Closes a dry belt room at the back of a robot's elbow, and carries the wire feeder. Origin: roll axis on the housing's rear face; y left, z up.

- M4 threads at (74, 0), (46, 59), (−14, 77), (−60, −50), (46, −59); 4 mm dowels at (14, 76), (−37, −65).
- A 55 mm tube turns on the axis at 470°/s, in a seal of 55 × 68 × 8. A ring of 58 on the tube begins 11 mm behind the face.
- A pulley turns 5.6 mm in front of the face.
- A motor plate, 6 thick and 110 wide, lies on the same face, centred at (−93, 34). Its edge is 50 from that centre toward the axis, and it slides 3 each way along this line. The joint must keep out dust.
- Feeder bracket: three M6 at y −24, 0, 24, z −64. It holds 4 kg, 205 mm behind the cover.

3,000 a year.

Pulley and tube ring leave a slot for a flat plate: 10 mm thick, 1 mm short of the ring. It is cast in A356 in a permanent mould, milled on both sides and painted.

The seal presses in from behind, 8 mm deep, against a 2 mm lip. Two dowels hold the cover in place, so that the seal stays centred on the tube whenever the cover has been off.

Toward the motor the edge is cut back and laps the sliding plate by 8 mm. The recess under the lap is 6.3 deep, which leaves 0.3 for liquid sealant and a lip of 3.7. It clears the plate by 1 mm at the inner end of its slide.

The feeder pulls with 4 × 9.81 × 0.205 = 8 N m at rest. Its three M6 threads go through the full 10 mm. The cover's own screws sit in counterbores.

The part in FreeCAD (millimetres):

```python
"""Gear cover. x points forward, y left and z up; the housing's rear face is x = 82, and the roll axis lies at y = 0, z = 200."""

import math
import FreeCAD as App
import Part
from FreeCAD import Vector

ELBOW_RISE = 200
FORE, AFT = Vector(1, 0, 0), Vector(-1, 0, 0)
COVER_STOCK = 1.5  # on cast faces that are machined
DRAFT = 3
LEAD = 0.5  # lead-in chamfer
CLEARANCE = {4: 4.5}
COUNTERBORE = {4: 8}


def polar(radius, degrees, centre=(0, 0)):
    return centre[0] + radius * math.cos(math.radians(degrees)), centre[1] + radius * math.sin(math.radians(degrees))


def oblong(u0, u1, v0, v1, radius=0):
    return [(u0, v0, radius), (u1, v0, radius), (u1, v1, radius), (u0, v1, radius)]


def turned_to(centre, degrees, along, across):
    return polar(across, degrees + 90, polar(along, degrees, centre))


def slanted(centre, degrees, half, start, end, radius):
    return [(*turned_to(centre, degrees, s, t), radius) for s, t, _ in oblong(start, end, -half, half)]


def rounded_corners(corners, x, inset=0):
    """For each corner (y, z, radius): start, middle and end of its arc at x, drawn in by inset."""
    result = []
    for before, here, after in zip(corners[-1:] + corners[:-1], corners, corners[1:] + corners[:1]):
        p, radius = Vector(x, here[0], here[1]), here[2]
        a = (Vector(x, before[0], before[1]) - p).normalize()
        b = (Vector(x, after[0], after[1]) - p).normalize()
        half = a.getAngle(b) / 2
        inward = (a + b).normalize()
        centre = p + inward * (radius / math.sin(half))
        arc = [p + a * (radius / math.tan(half)), centre - inward * radius, p + b * (radius / math.tan(half))]
        result.append([centre + (q - centre) * ((radius - inset) / radius) for q in arc])
    return result


def outline(corners, x, inset=0):
    """A wire at x within corners (y, z, radius), drawn in by inset."""
    stations, edges = rounded_corners(corners, x, inset), []
    for here, after in zip(stations, stations[1:] + stations[:1]):
        edges.append(Part.Arc(*here).toShape())
        edges.append(Part.LineSegment(here[-1], after[0]).toShape())
    return Part.Wire(edges)


def belt_span(length, motor, driven, pitch=5):
    """The distance between the two pulleys of a toothed belt."""
    straight = length - pitch * (motor + driven) / 2
    return (straight + math.sqrt(straight ** 2 - 2 * ((driven - motor) * pitch / math.pi) ** 2)) / 4


R_SEAL = (55, 68, 8)
DOWEL_D = 4
DOWEL_SEAT = 6
HOUSING_BACK = 82
R_AXIS = (0, ELBOW_RISE)
R_MOTOR_ANGLE = 160
R_MOTOR_YZ = polar(belt_span(425, 36, 54), R_MOTOR_ANGLE, R_AXIS)  # toothed belt HTD 425-5M-9
GEAR_COVER_T = 10
GEAR_COVER_X = HOUSING_BACK - GEAR_COVER_T
R_FLANGE_T, R_FLANGE_END, R_FLANGE_HALF, R_FLANGE_SLIDE, R_FLANGE_LAP = 6, 50, 55, 3, 8
GEAR_COVER = [(80, 123, 72), (80, 283, 78), *((*turned_to(R_MOTOR_YZ, R_MOTOR_ANGLE, R_FLANGE_LAP - R_FLANGE_END, across), 6) for across in (-72, 68)), (-52, 123, 44)]
GEAR_COVER_SCREWS = [(74, 200), (46, 259), (-14, 277), (-60, 150), (46, 141)]  # M4
BRACKET_SCREWS = [(y, 136) for y in (-24, 0, 24)]  # M6, tapped right through
GEAR_COVER_DOWELS = [(14, 276), (-37, 135)]

# The cast form narrows from its stock on the joint face; it is drawn between the two machined faces
slope = math.tan(math.radians(DRAFT))
cover = Part.makeLoft([
    outline(GEAR_COVER, HOUSING_BACK, COVER_STOCK * slope),
    outline(GEAR_COVER, GEAR_COVER_X, (COVER_STOCK + GEAR_COVER_T) * slope)], True, True)

# Lap: it gets liquid sealant
lap = slanted(R_MOTOR_YZ, R_MOTOR_ANGLE, R_FLANGE_HALF + 0.5, -R_FLANGE_END - R_FLANGE_SLIDE - 1, -30, 6)
cover = cover.cut(Part.Face(outline(lap, HOUSING_BACK - R_FLANGE_T - 0.3)).extrude(FORE * (R_FLANGE_T + 1)))

# Dowel holes
for y, z in GEAR_COVER_DOWELS:
    cover = cover.cut(Part.makeCylinder((DOWEL_D + 0.05) / 2, DOWEL_SEAT + 1, Vector(HOUSING_BACK - DOWEL_SEAT, y, z), FORE))

# Tube passage
cover = cover.cut(Part.makeCylinder((R_SEAL[0] + 4) / 2, GEAR_COVER_T + 2, Vector(GEAR_COVER_X - 1, *R_AXIS), FORE))

# R seal seat, with its lead-in
seal_r = R_SEAL[1] / 2
cover = cover.cut(Part.makeCylinder(seal_r, R_SEAL[2] + 1, Vector(GEAR_COVER_X + R_SEAL[2], *R_AXIS), AFT))
cover = cover.cut(Part.makeCone(seal_r, seal_r + 2 * LEAD, 2 * LEAD, Vector(GEAR_COVER_X + LEAD, *R_AXIS), AFT))

# Gear cover screws
for y, z in GEAR_COVER_SCREWS:
    cover = cover.cut(Part.makeCylinder(CLEARANCE[4] / 2, GEAR_COVER_T + 2, Vector(GEAR_COVER_X - 1, y, z), FORE))
    cover = cover.cut(Part.makeCylinder(COUNTERBORE[4] / 2, 5, Vector(GEAR_COVER_X + 4, y, z), AFT))

# Bracket screws, thread lock
for y, z in BRACKET_SCREWS:
    cover = cover.cut(Part.makeCylinder(6 / 2, GEAR_COVER_T + 2, Vector(GEAR_COVER_X - 1, y, z), FORE))

result = cover
Part.show(result)
```
